Cables leave the top of a robot's swing joint through an open mouth, where water and dirt must stay out. This part carries the mouth upward to a rubber seal with one hole for each lead. Heights are from the turret's boss face.
- Seat: bore of 100 in the boss, free for 12 below the face; a lip seal lies under that.
- Inside stands a fixed tube whose grommet is 79 across and ends 1 below the face.
- The seal plugs 16 deep into the top and holds the leads from its lower end up. Its leads lie within a circle of 80 and need 6 of rubber around them.
- The harness twists 180° between a clamp and this seal; 557 of that length lies below the face. The leads are made for 360° per metre; stay a quarter below that.
- Splashes, no load. 1,000 a year.

Twist sets the height: 180° at 270° per metre needs 667 of harness, so the seal's lower end must be at least 110 above the face, and the tube's top 126. I take 183. The free length becomes 724 and the twist 249° per metre.

The leads and their rubber need a bore of 92. A 100 by 3 tube gives 94, and it clears the fixed grommet by 7.5 all round. Aluminium 6061 does, since nothing loads it. The tube is sawn to 195.

Only the lowest 13 are turned, to 99.84. That leaves 0.16 in the 100 bore for an adhesive sealant, which both holds the tube and keeps water out, so there is no flange and there are no screws. The end stands on the lip seal's case, 12 down, which sets the height. The rest keeps the tube's own outside of 100.

The model, in FreeCAD:

```python
"""Riser tube, upright. Here z counts from the floor under the robot; the turret's boss face is at z = 417."""

import FreeCAD as App
import Part
from FreeCAD import Vector

LEAD = 0.5
WIDE_PLAY = 0.16
TUBE_SEAL_OUTSIDE = 100
TUBE_BOSS = 417
RISER_WALL = 3
RISER_SEAT = 12
RISER_TOP = 600


def revolved(profile):
    """A body of revolution about z from its corners (radius, z)."""
    points = [Vector(r, 0, z) for r, z in profile]
    face = Part.Face(Part.makePolygon(points + points[:1]))
    return face.revolve(Vector(0, 0, 0), Vector(0, 0, 1), 360)


RISER_BORE = TUBE_SEAL_OUTSIDE - 2 * RISER_WALL

bottom = TUBE_BOSS - RISER_SEAT
seat_radius = (TUBE_SEAL_OUTSIDE - WIDE_PLAY) / 2
tube_radius = TUBE_SEAL_OUTSIDE / 2

tube = revolved([
    (RISER_BORE / 2, bottom),
    (seat_radius - LEAD, bottom),
    (seat_radius, bottom + LEAD),
    (seat_radius, TUBE_BOSS + 1),
    (tube_radius, TUBE_BOSS + 1),
    (tube_radius, RISER_TOP - LEAD),
    (tube_radius - LEAD, RISER_TOP),
    (RISER_BORE / 2, RISER_TOP),
])

result = tube
Part.show(result)
```
